Needed: the centre of a driven wheel for a small indoor robot, 4,000 a year. Datum: the middle of the tread on the axis, z outward.

- Motor shaft: 3 mm, 2.5 over its flat, tip at z = 3.2. It is fully round inward of z = -5.3.
- A fixed 12 x 10 mm gearbox ends at z = -6.1; its 3.9 mm bush reaches z = -5.5.
- A hollow rubber tyre grips the hub with two beads, 25.1 mm free bore. They lie between 6.5 and 9.3 mm either side of the middle and must not slide together.
- Torque up to 0.07 N m, when the wheel jams; wheel load about 1 N.
- The wheel must come off without pulling on the motor.
- An optical reader at the inner end must be able to count twelve marks a turn.

The gearbox reaches inside the wheel, so the hub is a cup: a 26 mm rim with a 21.6 mm bore, which clears the gearbox's 15.6 mm diagonal. A 2 mm web near the outer face carries the boss, and six low spokes stiffen it. The boss starts at z = -5, 0.5 mm from the bush.

ABS is moulded in two plates, parted at the middle of the rim. The D-shaped bore drives on the flat. Its last 2.8 mm is straight and 0.03 mm undersize. The rest has draft, and three small ribs along the whole bore crush to take up the play.

The shaft stops on a 1 mm floor. A pin through its 1.6 mm hole pushes the wheel off.

Twelve ribs, 1.4 mm high and 13 mm long, keep the tyre's beads apart. Twelve teeth at the inner end serve the reader.

CAD program (build123d, mm):

```python
"""Hub."""

import math
from build123d import *

UP = (Align.CENTER, Align.CENTER, Align.MIN)
DRAFT = 0.6  # degrees
SLOPE = math.tan(math.radians(DRAFT))
SHAFT_D, SHAFT_FLAT, SHAFT_L = 3, 2.5, 9.3
GEARBOX_X = 39.7
TYRE_W = 18.6
TRACK = 91.6
TYRE_WALL = 2.8
RIM_D, RIM_BORE, HUB_W = 26, 21.6, 16.4
HUB_TEETH, TOOTH_H = 12, 2.6
HUB_RIB_T, HUB_RIB_H = 1.5, 1.5  # they keep the beads apart
WEB_Z, WEB_T, SPOKES, SPOKE_T = 5, 2, 6, 1.2
BOSS_D, BOSS_Z, STOP_T, STOP_HOLE = 6.4, -5, 1, 1.6  # the shaft ends on a stop, and a pin through its hole pushes it out
SHAFT_PRESS, SHAFT_GRIP = 0.03, 2.8  # the straight end of the bore
CRUSH, CRUSH_R = 0.1, 0.25  # three ribs along the bore, which the shaft flattens
SHAFT_END = GEARBOX_X + SHAFT_L - TRACK / 2


def d_section(d, flat):
    """A D shaft's section, the flat toward +y."""
    with BuildSketch() as section:
        Circle(d / 2)
        with Locations((0, flat - d / 2)):
            Rectangle(d, d, align=(Align.CENTER, Align.MIN), mode=Mode.SUBTRACT)
    return section.sketch


half, seat, rim, bore, boss, web_top = HUB_W / 2, TYRE_W / 2 - TYRE_WALL, RIM_D / 2, RIM_BORE / 2, BOSS_D / 2, WEB_Z + WEB_T
d_bore = d_section(SHAFT_D - SHAFT_PRESS, SHAFT_FLAT - SHAFT_PRESS)  # N20 shaft, 3 mm with a flat
ribs = [(SHAFT_FLAT - SHAFT_D / 2, 90), (SHAFT_D / 2, 210), (SHAFT_D / 2, 330)]
with BuildPart() as hub:
    with BuildSketch(Plane.XZ) as section:
        lean = 2 * SLOPE * (half + WEB_Z)
        Polygon((bore, -half), (rim - 0.4, -half), (rim, 0.4 - half), (rim, -seat), (rim + SLOPE * seat, 0), (rim, seat), (rim, half - 0.4), (rim - 0.4, half),
                (bore + 0.5, half), (bore + 0.2, web_top), (boss, web_top), (boss - 0.3, half), (0, half), (0, BOSS_Z), (boss - lean - 0.3, BOSS_Z), (boss - lean, BOSS_Z + 0.3),
                (boss, WEB_Z), (bore - lean, WEB_Z), align=None)
        fillet(section.vertices().filter_by(lambda v: 0 < v.X < rim - 1 and WEB_Z - 0.1 < v.Y < web_top + 0.1), 0.6)  # where the web meets boss and rim
    revolve(axis=Axis.Z)
    with BuildSketch(Plane.XY.offset(-half)):  # the gaps between the encoder teeth
        with PolarLocations((rim + bore) / 2, HUB_TEETH, 180 / HUB_TEETH):
            Rectangle(2 * (rim - bore), math.pi * (rim + bore) / HUB_TEETH / 2)
    extrude(amount=TOOTH_H, taper=2, mode=Mode.SUBTRACT)
    with BuildSketch():  # ribs between the tyre's beads
        with PolarLocations(rim + HUB_RIB_H, HUB_TEETH):
            Rectangle(HUB_RIB_H + 1, HUB_RIB_T, align=(Align.MAX, Align.CENTER))
    extrude(amount=seat, both=True, taper=1)
    with BuildSketch(Plane.XY.offset(web_top)):  # spokes on the outer face
        with PolarLocations((boss + bore) / 2, SPOKES):
            Rectangle(bore - boss + 2, SPOKE_T)
    extrude(amount=half - web_top - 0.4, taper=2)
    extrude(Plane.XY.offset(SHAFT_END) * d_bore, amount=-SHAFT_GRIP, mode=Mode.SUBTRACT)
    extrude(Plane.XY.offset(SHAFT_END - SHAFT_GRIP) * d_bore, amount=SHAFT_END - SHAFT_GRIP - BOSS_Z, dir=(0, 0, -1), taper=-DRAFT, mode=Mode.SUBTRACT)
    with Locations(*[Vector(reach - CRUSH + CRUSH_R, 0, BOSS_Z + 0.1).rotate(Axis.Z, angle) for reach, angle in ribs]):
        Cylinder(CRUSH_R, SHAFT_END - BOSS_Z, align=UP)
    with Locations((0, 0, BOSS_Z)):
        Cone(SHAFT_D / 2 + 0.3, SHAFT_D / 2 - 0.7, 1, align=UP, mode=Mode.SUBTRACT)  # lead-in
    with Locations((0, 0, SHAFT_END)):
        Cone(STOP_HOLE / 2, STOP_HOLE / 2 + 0.05, STOP_T, align=UP, mode=Mode.SUBTRACT)
    with Locations((0, 0, SHAFT_END + STOP_T)):
        Cone(SHAFT_D / 2 + 0.1, SHAFT_D / 2 + 0.2, half - SHAFT_END - STOP_T, align=UP, mode=Mode.SUBTRACT)

result = hub.part
```
